- Anchors the fixed end of a robot's rolling cable loop, so that the clamp can be tightened before the connector box goes into the base.
- Datum: the robot's upright axis at floor level.
- Carried by the box's end wall at x = −184, of 2.28 mm mild steel sheet. The box is welded and powder coated.
- Passes, with the clamp fitted, through a window y = ±62, z = 22 to 62.
- Clamp: a saddle 30 mm high with two M5 screws 42.5 apart on a radius. Its centre is at radius 120, at 162° from +x.
- Keep clear of a pedestal of radius 86 and a sliding ring whose top is at z = 21.5.
- Load: about 50 N in any direction, an assumption to be tested.
- 300 a year.

Height is what is scarce. The window is 40 mm high and the saddle takes 30, so a flat plate must do the job. I cut it from 3.04 mm DC01 and set it at z = 25. The saddle then ends at 58, 4 mm under the window's top, and the plate stays 3.5 mm above the sliding ring.

The plate reaches 101 mm in from the wall and stops about 4 mm short of the pedestal. Its root is 39 mm wide. At 50 N on a 70 mm lever the stress there is 3,500/(39 × 3.04²/6) = 58 MPa, which mild steel carries.

The two M5 threads are tapped straight into the sheet, nearly four turns deep, so no nuts are needed underneath. Being the same steel as the box, the plate is welded to it and powder coated with it.

The part in CadQuery (millimetres):

```python
"""Harness tongue. x and y are from the robot's axis; z = 0 is the plate's underside, 25 above floor level."""

import cadquery as cq

THICK_SHEET = 3.04
HARNESS_GRIP = 24.5
BASE_PAD_X = -184
TONGUE_EDGE = [(BASE_PAD_X, 16), (-89, 16), (-82, 38), (-134, 55), (BASE_PAD_X, 55)]
BASE_CLIP_ANGLE, BASE_CLIP_RADIUS = 162, 120


def clip_reach(d):
    """From the bundle's axis to either screw of its saddle."""
    return d / 2 + 9


def saddle_threads(d):
    """The two threads in the sheet under a cable saddle."""
    return (
        cq.Workplane("XY")
        .transformed(rotate=(0, 0, BASE_CLIP_ANGLE))
        .pushPoints([(BASE_CLIP_RADIUS - clip_reach(d), 0), (BASE_CLIP_RADIUS + clip_reach(d), 0)])
        .circle(5 / 2)
        .extrude(THICK_SHEET)
    )


BASE_CLIP_THREADS = saddle_threads(HARNESS_GRIP)

tongue = (
    cq.Workplane("XY")
    .polyline(TONGUE_EDGE)
    .close()
    .extrude(THICK_SHEET)
    .edges(cq.selectors.NearestToPointSelector((-134, 55, THICK_SHEET / 2)))
    .fillet(10)
    .edges("|Z")
    .filter(lambda e: e.Center().x > -100)
    .fillet(3)
    .cut(BASE_CLIP_THREADS)
)

result = tongue
```
